Between a robot's body and its swinging arm, the shoulder drive stands bare; this piece covers it. The drive is a cylinder 72 mm across that stands on the body's side plate. Counted outward from the plate, it ends at 66 mm, and a ring 75 mm across follows to 71 mm. The ring is screwed on after the cover is in place. The turning arm begins at 72 mm. Screw heads stand 2.2 mm out of the plate near the drive. The body's shells will be cut to fit round the cover, which may be up to 130 mm across. It carries nothing and sees dust and rain. Left and right take the same piece, 100 a year in all.

The drive is firm and round, so the collar slips over it and is glued, without screws of its own. A 72.2 mm bore grips the cylinder near its outer end. For the last 5.4 mm the bore widens to 77 mm, to leave room for the 75 mm ring. The ring would not go through the narrower bore, so the collar must be on the drive first.

From there a cone with a 2 mm wall opens toward the body, from 90 to 118 mm across, and gives the body's shells a smooth surface to close on. Its wide end is centred 9 mm lower than its narrow one. It stops 4 mm short of the plate, clear of the screw heads, and at the other end 1 mm short of the arm.

The last 12 mm at the arm's side are solid, which gives the glued bore its length and the visible rim its stiffness. It is printed in PA12 and painted.

The model, in CadQuery:

```python
"""Shoulder collar, drawn in its place on the robot's left side.

x points outward and z up, from the floor under the middle of the body. The side plate's outer face is at x = 116 (SIDE_X), and the drive's axis at y = 0, z = 1330.
MEDIUM is the drive.
"""

import cadquery as cq

FAR = 2000
SHOULDER_X, SHOULDER_Z = 235, 1330
WALL = 2
SEAM = 0.4

MEDIUM_D = 72
MEDIUM_BACK = -66
MEDIUM_MOUNT_R = 38

SHOULDER_PITCH_X = SHOULDER_X - 53
SHOULDER_R = 47
SIDE_X = SHOULDER_PITCH_X + MEDIUM_BACK

rim = SHOULDER_X - SHOULDER_R - 1


def collar_body(grow=0, past=0):
    """The cone round the shoulder pitch module."""
    start, end = SIDE_X + 4 - past, rim + past
    return (
        cq.Workplane("YZ", origin=(start, 0, SHOULDER_Z - 9))
        .circle(59 + grow)
        .workplane(offset=end - start)
        .center(0, 9)
        .circle(45 + grow)
        .loft()
    )


def bore(start, d):
    return cq.Workplane("YZ", origin=(start, 0, SHOULDER_Z)).circle(d / 2).extrude(FAR)


rib = cq.Workplane("YZ", origin=(rim - 12, 0, SHOULDER_Z)).rect(200, 200).extrude(50)
cavity = collar_body(-WALL, 0.2).cut(rib)

collar = (
    collar_body()
    .cut(cavity)
    .cut(bore(0, MEDIUM_D + 0.2))
    .cut(bore(SHOULDER_PITCH_X - SEAM, 2 * MEDIUM_MOUNT_R + 1))
)

result = collar
```
